In a robotic mower the blade motor sits in a round cup. Turning the cup 60 degrees moves it 30 mm up or down through this fixed nut.

- Datum: the cup's axis and the top of six screw bosses on a 130 mm circle, for 3.5 mm screws.
- Cup thread, in glass-filled polypropylene: left-hand, twelve starts, lead 180 mm; crest 94 mm, root 88 mm. Each ridge is 6.7 mm wide at its root and 2.4 mm at its crest. At mid-travel it runs from 20.5 to 65.5 mm above the datum; travel is 15 mm each way. At mid-travel, 43 mm above the datum, the middle of a groove stands in line with each screw boss.
- A flat rubber wiper, 2 mm thick, lies on a floor 9.5 mm below the datum and must be clamped.
- A cover is screwed down over the flange; its wall stands at a radius of 55.9 mm.
- The cutter weighs about 13 N and is locked separately.
- Grass dust, no lubrication. The maker has no unscrewing cores.
- One per mower, 20,000 a year.

Sliding dry against a plastic thread suggests acetal. A full inner thread would need an unscrewing core, so six short lugs run in every second groove of the cup. Each covers only 4 degrees, and the mould's halves meet in the middle of the lugs and open straight.

The lugs sit 43 mm above the datum. The thread covers 35.5 to 80.5 mm when the cup is up and 5.5 to 50.5 mm when it is down, so the lugs stay engaged at both ends. They bite 2.7 mm deep and leave about 0.5 mm of play in height.

The bore clears the thread's crest by 0.3 mm, and the wall is about 3.5 mm thick. A 3 mm flange, 144 mm across, takes the six screws. Below it the drum's foot stops 1.6 mm above the floor and squeezes the 2 mm wiper by 0.4 mm. The gate sits on the free upper edge, away from every seat.

CAD program (build123d, mm):

```python
"""Height drum. The datum, the top of the screw bosses, lies at z = 100; z points up."""

import math
from functools import cache
from build123d import *

WALL = 3.5
FLOOR_Z = 87
FLOOR_TOP = FLOOR_Z + WALL
CUP_R = 44
LEAD = 180
THREAD_DEPTH = 3
LUGS = 6
LUG_Z = 143
LUG_TURN = 4
DRUM_Z, DRUM_TOP, DRUM_BORE, DRUM_R, DRUM_PCD = 100, LUG_Z + 9, CUP_R + THREAD_DEPTH + 0.3, 72, 130
COVER_Z = DRUM_Z + 3
CLEAR = 3.9
COVE = 1.5
CUT = Mode.SUBTRACT


def polar(radius, degrees):
    return radius * math.cos(math.radians(degrees)), radius * math.sin(math.radians(degrees))


def outline(corners, inset=0.0, z=0.0):
    """A closed wire through corners (x, y, radius), moved inward by inset."""
    points = [Vector(c[0], c[1], z) for c in corners]
    sense = math.copysign(1, sum(a.X * b.Y - a.Y * b.X for a, b in zip(points, points[1:] + points[:1])))
    bends = []
    for k, corner in enumerate(corners):
        before, after = points[k] - points[k - 1], points[(k + 1) % len(points)] - points[k]
        u, v = before.normalized(), after.normalized()
        turn = math.atan2(u.cross(v).Z, u.dot(v))
        lead = math.tan(abs(turn) / 2)
        radius = corner[2] if len(corner) > 2 else 0
        if radius is None:
            radius = 0.47 * min(before.length, after.length) / lead
        apex = points[k] + Vector(-u.Y - v.Y, u.X + v.X) * (sense * inset / (1 + u.dot(v)))
        radius = radius and max(radius - inset * sense * math.copysign(1, turn), 0.5)
        crown = apex + (v - u).normalized() * (radius * (math.hypot(1, lead) - 1)) if radius else None
        bends.append((apex - u * (radius * lead), crown, apex + v * (radius * lead)))
    edges = []
    for (start, crown, end), following in zip(bends, bends[1:] + bends[:1]):
        if crown is not None:
            edges.append(Edge.make_three_point_arc(start, crown, end))
        edges.append(Edge.make_line(end, following[0]))
    return Wire(edges)


def turned(corners):
    """A half section (radius, z, corner radius), revolved about z."""
    return Solid.revolve(Face(Plane.XZ * outline(corners)), 360, Axis.Z)


def rod(diameter, z0, z1, at=(0, 0)):
    return Solid.make_cylinder(diameter / 2, abs(z1 - z0), Plane((*at[:2], min(z0, z1))))


def around(shape, count, start=0.0):
    return [Rot(0, 0, start + 360 * k / count) * shape for k in range(count)]


def circle_of(diameter, count, start=0.0):
    return [polar(diameter / 2, start + 360 * k / count) for k in range(count)]


def helical(section, radius, start, turn):
    """A section (radius, z), screwed through turn degrees from the height start."""
    path = Edge.make_helix(LEAD, LEAD * turn / 360, radius, center=(0, 0, start), lefthand=True)
    return Solid.sweep(Face(Plane.XZ * outline([(r, z + start) for r, z in section])), path, is_frenet=True)


@cache
def make_height_drum():
    foot, wall = FLOOR_TOP + 1.6, DRUM_BORE + 3.7
    with BuildPart() as drum:
        add(turned([(DRUM_BORE + 0.5, foot), (wall + 0.4, foot), (wall + 0.6, DRUM_Z, COVE), (DRUM_R, DRUM_Z), (DRUM_R - 0.1, COVER_Z), (wall + 0.4, COVER_Z, COVE),
                    (wall - 0.1, DRUM_TOP), (DRUM_BORE + 0.3, DRUM_TOP), (DRUM_BORE, LUG_Z)]))
        # Six lugs run in the cup's thread.
        lug = helical([(CUP_R + 0.3, -4.1), (DRUM_BORE + 1, -6.95), (DRUM_BORE + 1, 6.95), (CUP_R + 0.3, 4.1)], CUP_R, LUG_Z - LEAD * LUG_TURN / 720, LUG_TURN)
        add(around(lug, LUGS, LUG_TURN / 2))
        add([rod(CLEAR, DRUM_Z, COVER_Z, p) for p in circle_of(DRUM_PCD, LUGS)], mode=CUT)
    return drum.part


result = make_height_drum()
```
